- Turns over 2 kg of frying food in a round-bottomed wok, in constant contact with it; 300 a year.
- Datum: the middle of the wok's floor.
- The wok's inside has a radius of 200 mm, with a flat of 60 across at the bottom.
- It is welded to an upright stem, 20 mm thick, which ends 62 above the floor. The stem circles 30 off the wok's middle at up to 30 rpm, and spins at up to 85.
- A scraper circles with it on the opposite side. Up to 15 mm past the middle it stands less than 19 high; from 24 on it rises to 27 and more. Over a lump it swings up by 5°, about a pin 153 out from the middle and 158 above the floor; this lifts its low end by 14 and shifts it 12 toward the stem.
- Anything jammed may press on it with 150 N, square to its face.
- Up to 300 °C, oil, salt, daily washing.

The scraper sets the size. The paddle is 90 wide, so it reaches 45 from its stem and 15 past the wok's middle, 9 short of the taller part of the scraper at rest. Its lower edge runs nearly 27 above the floor, and its sloping ends pass more than 20 over the scraper's low end while that lies on the wok. When a lump lifts the scraper fully, only about 2 remain, so the paddle can't sit lower. The taller part then comes just under the paddle's end, and clears its rounded corner by about 5.

It is cut by laser from 4 mm 304 and stays flat, which leaves no fold for food to lodge in. It is 60 tall. The lower corners slope up and are rounded, as the wok's wall rises there. Two 16 mm holes let food and sauce through.

A notch of 20.2 × 25 in the upper edge takes the stem, so the weld runs along both flanks. It also goes across the stem's end on both faces, as an open joint there would hold food and salt. With 150 N at the outer edge, 35 from the stem, a flank bends under 5.2 N m. Its 25 × 4² / 6 = 67 mm³ see 79 MPa, while hot 304 still yields at about 110. Tumbling rounds the cut edges for washing by hand.

CAD program (FreeCAD, mm):

```python
"""Paddle, drawn flat: x runs across from the stem's axis, y is the height, with the wok's floor at -346.7, and z is the thickness."""

import FreeCAD as App
import Part
from FreeCAD import Vector

QUILL_END = -138
STEM_D = 20
PADDLE_STEM = (QUILL_END - 1, -285)
PADDLE_Z, PADDLE_R, PADDLE_T = (-320, -260), 45, 4  # the lower edge passes over the scraper's low end, nearly 27 above the wok's floor


def plate(points, thickness):
    """A polygon, extruded up from z = 0; a third number rounds that corner."""
    corners = [Vector(p[0], p[1], 0) for p in points]
    shape = Part.Face(Part.makePolygon(corners + corners[:1])).extrude(Vector(0, 0, thickness))
    for u, v, radius in [p for p in points if len(p) > 2]:
        middle = Vector(u, v, thickness / 2)
        shape = shape.makeFillet(radius, [e for e in shape.Edges if e.CenterOfMass.distanceToPoint(middle) < 0.001])
    return shape


(low, high), notch = PADDLE_Z, STEM_D / 2 + 0.1
right = [(14, low, 25), (PADDLE_R, low + 16, 8), (PADDLE_R, high, 8), (notch, high), (notch, PADDLE_STEM[1])]
paddle = plate(right + [(-p[0], *p[1:]) for p in right[::-1]], PADDLE_T)
holes = [Part.makeCylinder(16 / 2, PADDLE_T + 2, Vector(s * 28, high - 20, -1)) for s in (-1, 1)]

result = paddle.cut(holes)
Part.show(result)
```
